- One of two covers that close the side and half the top of a ball-screw slide; 300 a year.
- Datum: middle of the slide's length, its centreline, its underside.
- Channel: 54 wide, with M3 threads in its side at ±60.5, height 9.
- The slide is bolted down on a flat plate 84 wide, which reaches out under both covers.
- End blocks: tongues 54 wide and 46 high run from 121 to 131 either way, with M3 threads in their tops at ±126, 17 from the centreline. The tongues' top corners are cut by 1.5 at 45°, and between the covers each tongue carries a pad 11.8 wide, up to height 48, with 1.6 fillets at its foot. Beyond 131 the blocks are 58 wide and 48 high.
- The slider's neck, 13 wide, runs along the centreline; its wings pass at height 49.
- A steel band, 21 wide, lies on top over the neck's opening, held by a magnet strip 2 x 1 glued in 9 from the centreline.
- Glue drips may fall on it.

The section is the same all along and the piece carries no load, so it is an extruded 6063 angle, sawn to 261.4 mm and drilled in a jig. That length leaves 0.3 mm to the end blocks at each end.

Both walls are 2 mm thick, which brings the outside flush with the blocks at 58 x 48. The top wall ends 7 mm from the centreline, 0.5 mm clear of the neck, and the band overlaps it by 3.5. A groove 2 mm wide and 1 deep is part of the section; the magnet strip lies flush in it, so the band stays flat.

The side wall ends 0.5 mm above the slide's underside. An extruded leg varies by a few tenths of a millimetre, and if the wall reached right down to the plate, a long one would hold the slide off it.

Heads on the side would stand out, so the two screws there are countersunk: an M3 countersink takes 1.7 of the 2 mm. On top, two plain 3.4 mm holes lie over the tongues, beyond the slider's stroke.

CAD program (FreeCAD, mm):

```python
"""Short cover."""

import FreeCAD as App
import Part
from FreeCAD import Vector

BACK = Vector(0, 1, 0)
UP = Vector(0, 0, 1)
SIDES = (-1, 1)
CLEAR = {2.5: 2.9, 3: 3.4, 4: 4.5, 5: 5.5, 6: 6.6, 8: 9}  # ISO 273 medium
SHORT_TRAVEL = 120
SLIDE_W, SLIDE_H, SLIDE_WALL, SLIDE_EDGE, SLIDE_MOUTH = 58, 48, 2, 2, 14
CORE_W, CORE_H = SLIDE_W - 2 * SLIDE_WALL, SLIDE_H - SLIDE_WALL
RIB_H = 14
RIB_Z = RIB_H / 2
END_ROOM = 61  # from the slider's middle at the end of its stroke to the end block
TONGUE, END_SCREW_X, COVER_SCREW_Y, COVER_PLAY = 10, 5, 17, 0.3
MAGNET_W = 2
MAGNET_T = 1
MAGNET_Y = 9
COVER_GAP = 0.5  # under the side wall, so that a long leg doesn't hold the slide off its plate


def drill(shape, points, face, d):
    """Holes from points on a face that looks along face."""
    return shape.cut([Part.makeCylinder(d / 2, SLIDE_W, p + face, -face) for p in points])


def countersink(shape, points, face, m):
    r = 1.12 * m  # ISO 10642
    shape = shape.cut([Part.makeCone(r, 0, r, p, -face) for p in points])
    return drill(shape, points, face, CLEAR[m])


def span(travel):
    """A slide's length between its end blocks."""
    return travel + 2 * END_ROOM


def side_screws(travel):
    return [s * span(travel) / 4 for s in SIDES]


def cover_length(travel):
    return span(travel) + 2 * (TONGUE - COVER_PLAY)


travel = SHORT_TRAVEL

half = span(travel) / 2
length = cover_length(travel)
profile = [(CORE_W / 2, COVER_GAP), (SLIDE_W / 2, COVER_GAP), (SLIDE_W / 2, SLIDE_H - SLIDE_EDGE), (SLIDE_W / 2 - SLIDE_EDGE, SLIDE_H), (SLIDE_MOUTH / 2, SLIDE_H),
           (SLIDE_MOUTH / 2, CORE_H + 0.6), (SLIDE_MOUTH / 2 + 0.6, CORE_H), (CORE_W / 2 - 1, CORE_H), (CORE_W / 2, CORE_H - 1)]
points = [Vector(-length / 2, y, z) for y, z in profile]
cover = Part.Face(Part.makePolygon(points + points[:1])).extrude(Vector(length, 0, 0))
cover = cover.cut(Part.makeBox(length, MAGNET_W, MAGNET_T, Vector(-length / 2, MAGNET_Y - MAGNET_W / 2, SLIDE_H - MAGNET_T)))
cover = drill(cover, [Vector(s * (half + END_SCREW_X), COVER_SCREW_Y, SLIDE_H) for s in SIDES], UP, CLEAR[3])
cover = countersink(cover, [Vector(x, SLIDE_W / 2, RIB_Z + 2) for x in side_screws(travel)], BACK, 3)

result = cover
Part.show(result)
```
